Two bars carry the controller of a school robot on top of its battery case, and this is one of them. Measured from the bar's middle, the case's 3 mm acrylic lid has five holes of 3.205 mm at 0, ±12 and ±24 mm along the bar. The controller's floor above, 2 mm thick, has a row of 3.2 mm holes at a pitch of 6 mm that line up with them. Its circuit board lies 2 mm above that floor's inner face. Screw heads up to 2.4 mm high stand on the lid, and others of 1.8 mm hang from the controller. The load is about 100 g and a pupil's finger on the keys. It should hold by hand fit, come apart without tools, and match a building range 6 mm thick. 2,000 a year.

Five pegs in a row of five fixed holes will fight each other if the pitch is slightly off, and acrylic doesn't forgive that. Only the middle peg of each row is round, 3.22 mm, and locates the bar. The other four are diamond-shaped: 2.6 mm along the row, so their flanks clear the hole by 0.3 mm each way, and full size across it, where they grip on narrow lands. The 0.3 mm isn't free play, since a peg that is off its place wedges on the edges of its lands. At 0.05 mm off, the squeeze there grows from 0.008 to 0.025 mm a side, so pegs and holes must agree within 0.05 mm, measured from the middle one. With the round peg in the middle, error builds up over 24 mm instead of 48.

The bar is 66 x 6 x 6 mm. Its height keeps the two sets of screw heads apart, since they need 4.2 mm together. Pegs 2.8 mm long stay inside the 3 mm lid, and above they end 1.2 mm below the circuit board.

It is injection moulded in ABS. All pegs lie in the parting plane, so the mould needs no slides. Rings on a 1.2 mm web keep the walls even, and their cross holes at a pitch of 6 mm match the range. The middle hole is 4 mm, the others 3.2 mm, and each end has one more round peg.

The model, in build123d:

```python
"""Bearer block, drawn on its side: x along the bar from its middle, y up."""

import functools
from build123d import *

PITCH = 6
BLOCK_T, BLOCK_WEB, BLOCK_RIM = 6, 1.2, 1.2  # web
RING_D, HOLE_D = 5.2, 3.2
WEB_R = 0.3  # at the roots of rings and rim
AXLE_RING_D = 7.2
AXLE_HOLE_D = 4
PEG_L, PEG_CHAMFER = 2.8, 0.4
PEG_D = HOLE_D + 0.02  # an elastic hand fit, 30 N a peg; the block moulds' pins and peg cavities are lapped to a gauge
DIAMOND = (2.6, 5)  # diagonals of a diamond peg, along its row and across; it grips on two lands 1 mm wide
UP = (Align.CENTER, Align.CENTER, Align.MIN)


def row(count, pitch=PITCH):
    return [(k - (count - 1) / 2) * pitch for k in range(count)]


def level(part, z):
    """The flat faces of a part at one height."""
    return part.faces().filter_by(Plane.XY).filter_by_position(Axis.Z, z - 0.01, z + 0.01)


@functools.cache
def peg(diamond=False):
    along, across = (d / 2 for d in DIAMOND)
    with BuildPart() as part:
        Cylinder(PEG_D / 2, PEG_L, align=UP)
        chamfer(part.edges().group_by(Axis.Z)[-1], PEG_CHAMFER)
        if diamond:
            with BuildSketch():
                Polygon((along, 0), (0, across), (-along, 0), (0, -across))
            extrude(amount=PEG_L, mode=Mode.INTERSECT)
    return part.part


long = 11
wide = 1
axles = [(0, 0)]
end_pegs = [0]
gaps = ()
locator = 0

length, width = long * PITCH, wide * PITCH
plain = [(x, y) for x in row(long) for y in row(wide) if (x, y) not in axles]
with BuildPart() as block:
    with BuildSketch():
        Rectangle(length, width)
        Rectangle(length - 2 * BLOCK_RIM, width - 2 * BLOCK_RIM, mode=Mode.SUBTRACT)
        with Locations(plain):
            Circle(RING_D / 2)
        if axles:
            with Locations(axles):
                Circle(AXLE_RING_D / 2)
            Rectangle(length, width, mode=Mode.INTERSECT)
    extrude(amount=BLOCK_T / 2, both=True)
    Box(length, width, BLOCK_WEB)
    web = level(block, -BLOCK_WEB / 2) + level(block, BLOCK_WEB / 2)
    fillet(web.filter_by(lambda face: face.area > BLOCK_WEB ** 2).edges(), WEB_R)  # the nooks beside the wider rings are too small for it
    with BuildSketch():
        with Locations(plain):
            Circle(HOLE_D / 2)
        if axles:
            with Locations(axles):
                Circle(AXLE_HOLE_D / 2)
    extrude(amount=BLOCK_T, both=True, mode=Mode.SUBTRACT)
    edge = [Plane((x, s * width / 2, 0), x_dir=(1, 0, 0), z_dir=(0, s, 0)) for x in row(long)[1::2] if x not in gaps for s in (-1, 1)]
    ends = [Plane((s * length / 2, y, 0), x_dir=(0, 1, 0), z_dir=(s, 0, 0)) for y in (row(wide)[1::2] if end_pegs is None else end_pegs) for s in (-1, 1)]
    diamonds = [plane for plane in edge if locator is not None and plane.origin.X != locator]
    with Locations([plane for plane in edge + ends if plane not in diamonds]):
        add(peg())
    if diamonds:
        with Locations(diamonds):
            add(peg(diamond=True))

result = block.part
```
